Your part is the vertical shaft of a small gear pump in an oil tank. It turns at 1,350 rpm with 0.08 N m, and the gear pushes it sideways with up to 119 N.

Heights are from the floor of the lower bore, on which the shaft may stand:

- Lower bore: cast iron, 6 mm from 0.5 to 8 mm, and 5.8 mm below that.
- Drive gear: 3 mm wide, its middle at 9.5 mm, bore 5.98 mm. A loose 2 x 8 mm pin through the shaft drives it, shut in by the gear.
- Upper bore: 6 mm, cast iron, from 11 to 37.5 mm.
- 6 mm lip seal of rubber from 37.5 to 44.5 mm; the shaft enters from below.
- Coupling: bore 6.2 mm, 105 to 133 mm, with a 2 x 10 mm spring pin at 111 mm.
- Motor shaft: ends at 120 mm.

Mineral oil wets both bores. 4,000 a year.

The shaft is its own bearing journal, running in two iron bores and a rubber lip, so its surface matters most. I turn it from C45 steel, harden it and grind it to 5.97 mm, which leaves 0.03 mm for the oil.

It has one diameter over its whole 118 mm and can be ground right through. It needs no shoulder or clip, because it stands on the floor of the lower bore. The top ends 2 mm short of the motor's shaft.

If the lower bore took all the side load, it would see 119 / (6 x 7.2) = 2.8 MPa, which is low for an oiled journal.

The hole for the gear's pin is 2.1 mm, so the loose pin slides in. The coupling's hole is 2.0 mm and grips its spring pin. The top tapers by 0.6 mm a side over 1.6 mm, so that it opens the seal's lip without cutting it. The coupling's hole follows through the lip, and sharp rims there could still nick the rubber. So I round both rims by 0.2 mm and have them polished after grinding, before the shaft goes in.

CAD program (FreeCAD, mm):

```python
"""Drive shaft."""

import FreeCAD as App
import Part
from FreeCAD import Vector

SHAFT_D = 6
PUMP_Z = 10
RETAINER_H = 8
END_PLATE_H = 15
GEAR_W = 3
GEAR_Z = PUMP_Z + RETAINER_H + END_PLATE_H
RUN_PLAY = 0.03
PIN_D = 2
PIN_PLAY = 0.1
PIN_RIM_R = 0.2  # the top pin's hole passes through the seal's lip; polish its rims after grinding
FOOT_BORE_L = 8
COUPLING_Z = 130
COUPLING_PIN = 6
DRIVE_SHAFT_Z, DRIVE_SHAFT_L = GEAR_Z - FOOT_BORE_L, 118


def radii(profile):
    return [(d / 2, z) for d, z in profile]


DRIVE_PIN_Z, TOP_PIN_Z = GEAR_Z + GEAR_W / 2 - DRIVE_SHAFT_Z, COUPLING_Z + COUPLING_PIN - DRIVE_SHAFT_Z
RUNNING_D = SHAFT_D - RUN_PLAY
DRIVE_SHAFT = [(RUNNING_D - 1.6, 0), (RUNNING_D, 0.8), (RUNNING_D, DRIVE_SHAFT_L - 1.6), (RUNNING_D - 1.2, DRIVE_SHAFT_L)]  # with a lead-in for the seal

(r0, z0), (r1, z1), (r2, z2), (r3, z3) = radii(DRIVE_SHAFT)
foot = Part.makeCone(r0, r1, z1 - z0, Vector(0, 0, z0))
body = Part.makeCylinder(r1, z2 - z1, Vector(0, 0, z1))
lead_in = Part.makeCone(r2, r3, z3 - z2, Vector(0, 0, z2))
shaft = body.multiFuse([foot, lead_in]).removeSplitter()

drive_pin = Part.makeCylinder((PIN_D + PIN_PLAY) / 2, SHAFT_D, Vector(-SHAFT_D / 2, 0, DRIVE_PIN_Z), Vector(1, 0, 0))
top_pin = Part.makeCylinder(PIN_D / 2, SHAFT_D, Vector(0, -SHAFT_D / 2, TOP_PIN_Z), Vector(0, 1, 0))
shaft = shaft.cut(drive_pin).cut(top_pin)

top_rims = [e for e in shaft.Edges if abs(e.CenterOfMass.z - TOP_PIN_Z) < PIN_D / 2 and abs(e.CenterOfMass.y) > PIN_D]
shaft = shaft.makeFillet(PIN_RIM_R, top_rims)

result = shaft
Part.show(result)
```
